A chiller's electrical enclosure slides into its welded steel frame from the front. Four short arms guide it: two carry its floor, and two hold the stops behind it. One design is wanted for all four.

Datum: the rear face of the front rail and front posts, all 32 mm square tube.

- The lower arms start at the rail, 325 mm either side of the middle. Their tops must be level with the rail's top.
- The upper arms start at the posts, in the 34.6 mm between the enclosure's side and the outside of the frame.
- The enclosure's back comes to rest 171.5 mm behind the datum. The stops, 5 mm plates, close the upper arms' ends there.
- An M5 screw, driven from inside the enclosure, holds its floor to each lower arm 41.5 mm behind the datum.
- The enclosure weighs up to 50 kg. Assume half of it on the free end of one arm.
- Every arm is closed at both ends by welding.
- 160 a year.

Each arm is a 171.5 mm length of 32 × 32 × 3 mm S235 tube, sawn square. On the rail's centreline, tube of the rail's own size brings the tops level, so the enclosure slides across without a step. It also fits the 34.6 mm beside the enclosure, where the upper pair goes.

With 25 kg on the free end, the root carries 25 × 9.81 × 171.5 = 42,000 N mm. The section modulus is about 2,900 mm³, which gives 15 MPa against a yield of 235 MPa.

The M5 hole is tapped straight into the top wall, 130 mm from the rear end, because no nut can be reached in a closed tube. Three millimetres of thread is enough for a screw that only keeps the enclosure in place, since its weight rests on the arm. The upper pair has the same hole and leaves it empty, so one drilling jig serves all four.

There is also a 4 mm vent hole in the underside.

The part in CadQuery (millimetres):

```python
"""Enclosure runner.

z = 0 is the free rear end, and z runs forward to the datum, the rear face of rail and posts, at 171.5; y points up.
LENGTH is the frame's, and BOX_BACK and RUNNER_SCREW_X count forward from the frame's middle.
"""

import cadquery as cq

M5_D = 5
LENGTH = 1067
TUBE, TUBE_R = 32, 4
TUBE_WALL, WELD_VENT = 3, 4
X_OUT, HALF = LENGTH / 2, TUBE / 2
X_IN = X_OUT - TUBE
BOX_BACK = 330
RUNNER_SCREW_X = 460
RUNNER_LENGTH = X_IN - BOX_BACK
RUNNER_TAP = (0, HALF, RUNNER_SCREW_X - BOX_BACK)


def frame_tube(length):
    bore = (
        cq.Workplane("XY")
        .rect(TUBE - 2 * TUBE_WALL, TUBE - 2 * TUBE_WALL)
        .extrude(length)
        .edges("|Z")
        .fillet(TUBE_R - TUBE_WALL)
    )
    return (
        cq.Workplane("XY")
        .rect(TUBE, TUBE)
        .extrude(length)
        .edges("|Z")
        .fillet(TUBE_R)
        .cut(bore)
    )


# a vent for welding
vent = (
    cq.Workplane("XZ", origin=(0, -HALF, RUNNER_LENGTH / 2))
    .circle(WELD_VENT / 2)
    .extrude(-(TUBE_WALL + 2))
)
tap = cq.Workplane("XZ", origin=RUNNER_TAP).circle(M5_D / 2).extrude(TUBE_WALL)

runner = frame_tube(RUNNER_LENGTH).cut(vent).cut(tap)

result = runner
```
